This is the lower-lying of two blades in hand snips for 1.2 mm steel sheet. Datum: blade pivot axis; mating face z = 0; jaws toward −x; snips shut.

- Body below z = 0. The pivot bolt's 7.96 mm journal enters 1.8 mm; its 1/4-28 thread follows, with a jam nut outside.
- Tail in a handle channel spanning z −2.2 to 5.0, on a 6 mm pin at (51.5, −12).
- Handle noses, 7.4 mm in radius, turn about (22.5, 0).
- Opening stop: the channel's front edge, which at full opening lies at x = 46.5 as seen from this blade, beyond y = −19.5. Behind it, room to y = −18.5.
- The other edge passes (−20, 9.3), (−39.5, 15.5), (−54.5, 18.5), metal below it. Cut 30 mm within 17.6° of opening.
- Loads: tail 1.7 kN, edge 3.5 kN, pivot 5.2 kN.
- Edge 55 to 62 HRC; one hardening heat.
- 100,000 a year.

The body lies below the mating face, but the handle channel is centred 1.4 mm above it. A 7 mm tail therefore has to step up by 4.9 mm. I forge that crank into a 50CrMo4 blank, just behind the pivot, and arch the tail round the handle noses. The neck is about 13 mm deep, so 1.7 kN at 33 mm bends it to about 300 MPa. A 2 mm fillet eases the corner where the tail's faced underside meets the crank.

An 8 mm socket, 2.5 mm deep, takes the journal, so the 5.2 kN stays off the tapped thread below it.

The edge is convex and crosses the other at 14 to 23°. It has a 75° wedge and 0.15 mm serrations against slipping. The jaw thins toward the tip, and its face is bowed 0.04 mm there to press the edges together. The blade is hardened through in one heat. I chose 50CrMo4 for this: it quenches to at least 58 HRC and keeps about 56 after tempering at 180 °C, 1 above the least that the edge needs. 42CrMo4 at the low end of its standard quenches to only 53, 2 short of the need, and tempering takes off more.

The model, in CadQuery:

```python
"""Far blade, forged in 50CrMo4, hardened through and tempered at 180 °C."""

import math
import cadquery as cq

TAIL = (51.5, 12)  # upper tail pivot; the lower one is its mirror image
REAMED = 6.1
PLAY = 0.1
BLADE_T = 7
TIP_T, TIP_X, TAPER_X = 3.5, -54.5, -12  # the jaws thin toward their tips
BOW, BOW_FROM, JAW_L = 0.04, 28, 57  # each tip is set so far past z = 0: the jaws spring apart and press their edges together with 35 to 50 N
PARTING, DRAFT, ROUND = 1.2, 5, 2  # the dies part this far from the mating face
FACE_STOCK, EDGE_STOCK = 1, 0.2
EDGE_ANGLE = 75  # the wedge of a cutting edge
TOOTH_PITCH, TOOTH_DEPTH, TOOTH_FROM, TEETH = 0.64, 0.15, 7, 56  # serration
SHOULDER_X = 46.4
SHOULDER_Y, SHOULDER_R, UNDERCUT = 19.4, 2, 2  # the milled open stop is relieved at its foot
FORGED_X = SHOULDER_X + FACE_STOCK
FAR_OUTLINE = [(TIP_X, 21.2, 3.8), (4, 14.8, 12), (12, 6, 10), (12, -5, 8), (19, -10.4, 8), (40, -9, 20), (51, -5, 8), (57.8, -7, 4),
               (57.8, -18.3, 6), (FORGED_X, -18.3, 2), (FORGED_X, -25.8, 2.6), (29, -26, 70), (8, -19.2, 50),
               (-12, -4.4, 12), (-24, 0, 20), (TIP_X, 12.8, 3)]
FAR_EDGE = [(-60, 21, 0), (-36, 7, 90), (-14, 0, 5), (-8, -14, 0), (-60, -14, 0)]
FAR_CREST = [(-60, 26.5, 0), (-35, 12, 90), (-10, 4.5, 8), (-3, -16, 0), (-62, -16, 0)]
FAR_LAND = [(-53, 24, 0), (-47.5, 15.6, 6), (-11, 5.5, 8), (6, 19, 0), (6, 34, 0), (-53, 34, 0)]  # the forged face falls away behind the ground land
FAR_BACK = [(-51, 25, 0), (-46, 22, 6), (-11, 16.5, 8), (2, 21, 0), (2, 32, 0), (-51, 32, 0)]
CRANK_TURN, CRANK_FROM, CRANK_TO = -22, 18.5, 26  # the far tail steps up into its handle
WAY_X, WAY_Y = math.cos(math.radians(CRANK_TURN)), math.sin(math.radians(CRANK_TURN))
LENGTHWISE = cq.Plane(origin=(0, 0, 0), xDir=(WAY_X, WAY_Y, 0), normal=(WAY_Y, -WAY_X, 0))  # along the jaws and the crank
FACE_TO = CRANK_FROM - FACE_STOCK * math.sqrt(3)  # the mating face runs out into the crank at 30 degrees
SEAT_FROM, SEAT_R = CRANK_TO - 2, 2  # the tail's underside is faced from here on, with a fillet at the step
BOLT_HOLE, SOCKET_DEPTH = 8, 2.5  # the bolt's ground bore runs through the near blade and so deep into the far one
SHEET = 2
STAGGER = SHEET + PLAY  # the ears interleave
CRANK = BLADE_T - STAGGER
BOLT_D = 6.35


def outline_edges(corners, inset=0):
    """The lines and arcs through corners (x, y, radius); inset draws a clockwise outline in."""
    points = [cq.Vector(x, y) for x, y, _ in corners]
    ways = [(q - p).normalized() for p, q in zip(points, points[1:] + points[:1])]
    bends = []
    for p, a, b, (_, _, r) in zip(points, ways[-1:] + ways[:-1], ways, corners):
        turn = math.atan2(a.cross(b).z, a.dot(b))
        both = a + b
        p = p + cq.Vector(both.y, -both.x) * (inset / (1 + a.dot(b)))
        if r:
            r += inset if turn > 0 else -inset
        half = abs(turn) / 2
        run = r * math.tan(half)
        middle = p + (b - a).normalized() * (r / math.cos(half) - r)
        bends.append((r, p - a * run, middle, p + b * run))
    edges = []
    for (r, start, middle, end), following in zip(bends, bends[1:] + bends[:1]):
        if r:
            edges.append(cq.Edge.makeThreePointArc(start, middle, end))
        edges.append(cq.Edge.makeLine(end, following[1]))
    return edges


def rounded(corners, inset=0):
    """A flat outline through corners (x, y, radius)."""
    return cq.Wire.assembleEdges(outline_edges(corners, inset))


def slope(lower, z0, upper, z1):
    """The ruled solid between two outlines."""
    return cq.Solid.makeLoft([lower.moved(cq.Location((0, 0, z0))), upper.moved(cq.Location((0, 0, z1)))], True)


def drafted(outline, z):
    """A plate that has its outline at the parting and narrows toward z."""
    inset = abs(z - PARTING) * math.tan(math.radians(DRAFT))
    return cq.Workplane(obj=slope(rounded(outline), PARTING, rounded(outline, inset), z))


def blank(outline, edge, crest):
    """A flat blade as forged, mating side down, with stock on that side and on the edge."""
    jaw = (
        cq.Workplane("XZ")
        .moveTo(TIP_X - 1, 0)
        .lineTo(70, 0)
        .lineTo(70, BLADE_T)
        .lineTo(TAPER_X, BLADE_T)
        .tangentArcPoint((TIP_X - 1, TIP_T), relative=False)
        .close()
        .extrude(40, both=True)
    )
    # the crown's rim, without the line where the jaw begins to thin
    upper = (
        drafted(outline, BLADE_T + 1)
        .intersect(jaw)
        .edges()
        .filter(lambda e: e.BoundingBox().zmin > TIP_T - 0.5 and abs(e.Center().x - TAPER_X) > 0.01)
        .fillet(ROUND)
    )
    under = drafted(outline, -FACE_STOCK).faces("<Z").edges().fillet(ROUND)
    flank = rounded(edge, EDGE_STOCK)
    depth = PARTING + 2 * FACE_STOCK
    flared = rounded(edge, EDGE_STOCK - depth * math.tan(math.radians(DRAFT)))
    return (
        upper.union(under)
        .cut(slope(flank, PARTING, rounded(crest), BLADE_T + 0.1))
        .cut(slope(flared, PARTING - depth, flank, PARTING))
    )


def left(way):
    """The flat direction to the left of a way."""
    return cq.Vector(-way.y, way.x)


def edge_bevel(edge):
    """What the wheels take off along the cutting edge: the bevel, then the serration."""
    lean = math.tan(math.radians(90 - EDGE_ANGLE))
    # from ahead of the tip to the throat, just off the bowed face
    line = cq.Wire.assembleEdges(outline_edges(edge)[:3]).moved(cq.Location((0, 0, 2 * BOW)))
    ends = [line.positionAt(u) - left(line.tangentAt(u)) * 3 for u in (1, 0)]
    room = [*edge[:2], *((p.x, p.y, 0) for p in (line.positionAt(1), *ends))]
    bevel = slope(rounded(room, -BLADE_T * lean), 2 * BOW - BLADE_T, rounded(room), 2 * BOW)
    notches = []
    for k in range(TEETH):
        u = (TOOTH_FROM + k * TOOTH_PITCH) / line.Length()
        at, way = line.positionAt(u), line.tangentAt(u)
        inward = left(way)
        down = inward * lean - cq.Vector(0, 0, 1)
        vee = [at + inward * TOOTH_DEPTH, *(at + way * (s * TOOTH_PITCH * 0.45) - inward * (TOOTH_DEPTH / 4) for s in (-1, 1))]
        outline = cq.Wire.makePolygon([p - down * 0.5 for p in vee], close=True)
        notches.append(cq.Solid.extrudeLinear(cq.Face.makeFromWires(outline), down * 5))
    return bevel, cq.Compound.makeCompound(notches)


def stretch(start, end):
    """All the room between two places along the crank."""
    return cq.Workplane(LENGTHWISE).moveTo((start + end) / 2, 0).rect(end - start, 40).extrude(60, both=True)


def cranked(flat):
    """The same shape with all behind the crank stepped up."""
    front = flat.intersect(stretch(-100, CRANK_FROM))
    ramp = flat.intersect(stretch(CRANK_FROM, CRANK_TO))
    tail = flat.intersect(stretch(CRANK_TO, 100))
    lift = CRANK - FACE_STOCK
    rise = lift / (CRANK_TO - CRANK_FROM)
    shear = cq.Matrix([[1, 0, 0, 0], [0, 1, 0, 0], [rise * WAY_X, rise * WAY_Y, 1, -rise * CRANK_FROM]])
    ramp = cq.Workplane(obj=ramp.val().transformGeometry(shear))
    return front.union(ramp).union(tail.translate((0, 0, lift)))


# the far blade as forged, without its crank
far_blank = (
    blank(FAR_OUTLINE, FAR_EDGE, FAR_CREST)
    .mirror("XY", (0, 0, 0))
    .cut(slope(rounded(FAR_BACK), 0.1 - PARTING, rounded(FAR_LAND), FACE_STOCK + 0.1))
)

# mating face and tail seat
mating = (
    cq.Workplane(LENGTHWISE)
    .polyline([(BOW_FROM - 2 * JAW_L, 2 * BOW), (-BOW_FROM, 0), (FACE_TO, 0),
               (CRANK_FROM, FACE_STOCK), (CRANK_FROM, CRANK), (-80, CRANK)])
    .close()
    .extrude(40, both=True)
)
seat = (
    cq.Workplane(LENGTHWISE)
    .moveTo(SEAT_FROM, CRANK - 2 * BLADE_T)
    .lineTo(SEAT_FROM, CRANK - BLADE_T - SEAT_R)
    .tangentArcPoint((SEAT_FROM + SEAT_R, CRANK - BLADE_T), relative=False)
    .lineTo(SEAT_FROM + 50, CRANK - BLADE_T)
    .lineTo(SEAT_FROM + 50, CRANK - 2 * BLADE_T)
    .close()
    .extrude(40, both=True)
)

# what the mill takes off the tail's shoulder
shoulder = (
    cq.Workplane("XY")
    .moveTo(SHOULDER_X + SHOULDER_R, -SHOULDER_Y - 5)
    .slot2D(10 + 2 * SHOULDER_R, 2 * SHOULDER_R, 90)
    .extrude(2 * BLADE_T, both=True)
    .moveTo(SHOULDER_X + SHOULDER_R - UNDERCUT / 2, -SHOULDER_Y)
    .slot2D(UNDERCUT + 2 * SHOULDER_R, 2 * SHOULDER_R)
    .extrude(2 * BLADE_T, both=True)
)

bevel, serration = edge_bevel(FAR_EDGE)

result = (
    cranked(far_blank)
    .cut(mating)
    .cut(seat)
    .cut(bevel)
    .cut(serration)
    .cut(shoulder)
    .pushPoints([(0, 0)])
    .cboreHole(BOLT_D, BOLT_HOLE, SOCKET_DEPTH)  # tapped 1/4-28 UNF
    .pushPoints([(TAIL[0], -TAIL[1], CRANK)])
    .hole(REAMED)
)
```
